Compressed air blows single screws out of a feeder and down a hose. This part joins the hose to the feeder's block.
- Screws: steel, pan head M3 x 10, head 5.6 mm across. They fall in from above, about 10,000 a shift, and must find no edge to catch on.
- Block: a seat of 8 mm bore, 6 mm deep, in its underside, in line with a 6.1 mm drop hole above. The joint is permanent.
- Hose: 8 mm outside, 6.5 mm bore. A coupling is bonded to it, with a cup of 9.6 mm bore, 10 mm deep. The hose's end stands 4 mm up from the cup's floor.
- The coupling comes off by hand tool: an M3 set screw, 6.5 mm from the cup's floor, locks it on this part.
- Air: 6 bar at most, so a blocked hose pulls with up to 72 mm² x 0.6 MPa = 43 N.
- 1,200 a year.

Everything here is round and on one axis, so the spigot is turned from bar. Stainless 303 cuts well and doesn't rust where screws rub it bare.

On the screw's way down each bore is wider than the one before, or opens like a funnel. The top flares to 6.9 mm under the 6.1 mm drop hole, which forgives 0.4 mm of misalignment. Then come 6.1 mm, 0.25 mm clear of the head all round, and the hose's 6.5 mm.

The shank is 8.03 mm, a press fit in the 8 mm seat. At 5.8 mm it is 0.2 mm shorter than the seat, so the shoulder meets the block first.

Below, the outside is 9.5 mm for the cup, over 13 mm of length. A socket of 8.1 mm, 4 mm deep, centres the hose's end. Its wall is only 0.7 mm, but the set screw presses 6.5 mm from the mouth, beyond the socket, where the wall is 1.7 mm.

CAD program (build123d, mm):

```python
"""Outlet spigot."""

from build123d import *

FEED_BORE = 6.1  # passes the head
HOSE_SOCKET, HOSE_SEAT, SPIGOT_D = 8.1, 4, 9.5  # the socket that centres the hose's end: bore, depth and outside
SPIGOT_L, SPIGOT_SEAT, SPIGOT_SHANK = 13, (8, 6), 8.03  # the seat's bore and depth
CUT = Mode.SUBTRACT


def turned(axis, outline, mode=Mode.ADD):
    """A solid of revolution about x or z; outline: (along, diameter) from one end to the other."""
    corners = [(outline[0][0], 0), *[(s, d / 2) for s, d in outline], (outline[-1][0], 0)]
    with BuildSketch(Plane.XY if axis == "x" else Plane.XZ) as section:
        Polygon(*[c if axis == "x" else c[::-1] for c in corners], align=None)
    revolve(section.sketch, Axis.X if axis == "x" else Axis.Z, mode=mode)


def hose_socket(mouth, way):
    """Rows (along, bore) from the mouth to the floor; way: 1 or -1."""
    return [(mouth + way * deep, d) for deep, d in ((0, HOSE_SOCKET + 0.3), (0.5, HOSE_SOCKET), (HOSE_SEAT, HOSE_SOCKET))]


with BuildPart() as spigot:
    top, stop = SPIGOT_SEAT[1] - 0.2, HOSE_SEAT - SPIGOT_L
    turned("z", [(-SPIGOT_L, SPIGOT_D - 0.4), (0.2 - SPIGOT_L, SPIGOT_D), (0, SPIGOT_D), (0, SPIGOT_SHANK), (top - 0.6, SPIGOT_SHANK), (top, SPIGOT_SHANK - 0.3)])
    turned("z", [*hose_socket(-SPIGOT_L, 1), (stop, FEED_BORE), (top - 1.5, FEED_BORE), (top, FEED_BORE + 0.8)], CUT)

result = spigot.part
```
